We need the wall that divides a knitting machine's electrical cabinet, so that lint and warm air from the motor's side stay off the switchgear.

Measure from the cabinet's floor and middle. The side walls, of 2 mm steel sheet, stand 258 mm to either side; the roof is at 1,206 mm.

- Device plate, on the front: 390 mm wide, from 40 to 1,166 mm up, 20 kg with its devices. Its M6 screws sit at ±170 mm, 60 and 1,146 mm up, and end in two bars behind the wall, each 30 mm high and centred on the screws.
- Behind the plate, screw tips and a cable gland stand out by up to 7 mm, within ±175 mm and from 90 to 1,115 mm up. The motor cable leaves there too.
- Two looms pass through grommets at ±226 mm, 1,130 mm up. Each needs a 40 mm hole in 2 mm sheet and is 48 mm across.

120 a year.

The wall must close the cabinet's section, yet leave room for everything that stands out behind the device plate. So I make it a frame, and let the plate close the middle.

It is a flat blank of DC01 sheet, 516 x 1,206 x 2 mm, laser-cut, welded to the side walls and powder-coated. Two millimetres matches the walls for welding and suits the grommets. The 20 kg passes into the walls along two edges 1,206 mm long, so no folds are needed.

The window is 366 x 1,050 mm. It clears the screw tips, the gland and the motor cable, and ends 3 mm short of the bars above and below. The plate still laps it by 12 mm at each side and 38 mm at top and bottom, which keeps lint out.

Four 8 mm holes pass the M6 screws. The two 40 mm grommet holes lie in the 75 mm side strips, where the grommets' rims clear the plate's edge by 7 mm.

The model, in build123d:

```python
"""Cabinet partition. With the mounting plate it shuts the switchgear off from the motor's room; its face is x = 0, and the cabinet's floor is z = 60."""

from build123d import *

HOOD_TOP = 1266
CABINET_HALF = 260
CABINET_Z0 = 60
CABINET_T = 2
PLATE_HALF = 195
PLATE_RAIL_Z = (120, 1206)
PLATE_SCREWS = (-170, 170)
GROMMETS, GROMMET_HOLE = [(-226, 1190), (226, 1190)], 40
UP = (0, 0, 1)
OUT = (1, 0, 0)
IN = (-1, 0, 0)
LEFT = (0, 1, 0)
CUT = Mode.SUBTRACT
STANDING = (Align.CENTER, Align.CENTER, Align.MIN)


def aim(point, direction):
    """A place whose z axis points that way; its x axis points up if z lies level."""
    return Plane(point, x_dir=UP if abs(direction[2]) < 1e-9 else None, z_dir=direction).location


def outline(corners, plane=Plane.XY):
    """A sketch through corners (u, v) or (u, v, radius)."""
    clockwise = sum((b[0] - a[0]) * (b[1] + a[1]) for a, b in zip(corners, corners[1:] + corners[:1])) > 0
    with BuildSketch(plane) as sketch:
        Polygon(*[c[:2] for c in corners[::-1 if clockwise else 1]], align=None)
        for u, v, radius in (c for c in corners if len(c) == 3):
            fillet(sketch.vertices().sort_by_distance((u, v, 0))[0], radius)
    return sketch.sketch


def prism(corners, axis, start, end, mode=Mode.ADD):
    """Extrudes corners (y, z) along X, (x, z) along Y or (x, y) along Z."""
    plane, direction = {"X": (Plane.YZ.offset(start), OUT), "Y": (Plane.XZ.offset(-start), LEFT), "Z": (Plane.XY.offset(start), UP)}[axis]
    extrude(outline(corners, plane), end - start, dir=direction, mode=mode)


def rectangle(u0, u1, v0, v1, radius=0):
    return [(u, v, radius) if radius else (u, v) for u, v in ((u0, v0), (u1, v0), (u1, v1), (u0, v1))]


def block(x0, x1, y0, y1, z0, z1, mode=Mode.ADD):
    with Locations(((x0 + x1) / 2, (y0 + y1) / 2, (z0 + z1) / 2)):
        Box(abs(x1 - x0), abs(y1 - y0), abs(z1 - z0), mode=mode)


def pins(points, direction, d, length, mode=Mode.ADD):
    with Locations(*[aim(p, direction) for p in points]):
        Cylinder(d / 2, length, align=STANDING, mode=mode)


def holes(points, direction, d, depth):
    pins(points, direction, d, depth, CUT)


half = CABINET_HALF - CABINET_T
with BuildPart() as p:
    block(-CABINET_T, 0, -half, half, CABINET_Z0, HOOD_TOP)
    prism(rectangle(12 - PLATE_HALF, PLATE_HALF - 12, PLATE_RAIL_Z[0] + 18, PLATE_RAIL_Z[1] - 18, 10), "X", -CABINET_T, 0, CUT)
    holes([(0, y, z) for y in PLATE_SCREWS for z in PLATE_RAIL_Z], IN, 8, CABINET_T)
    holes([(0, *at) for at in GROMMETS], IN, GROMMET_HOLE, CABINET_T)

result = p.part
```
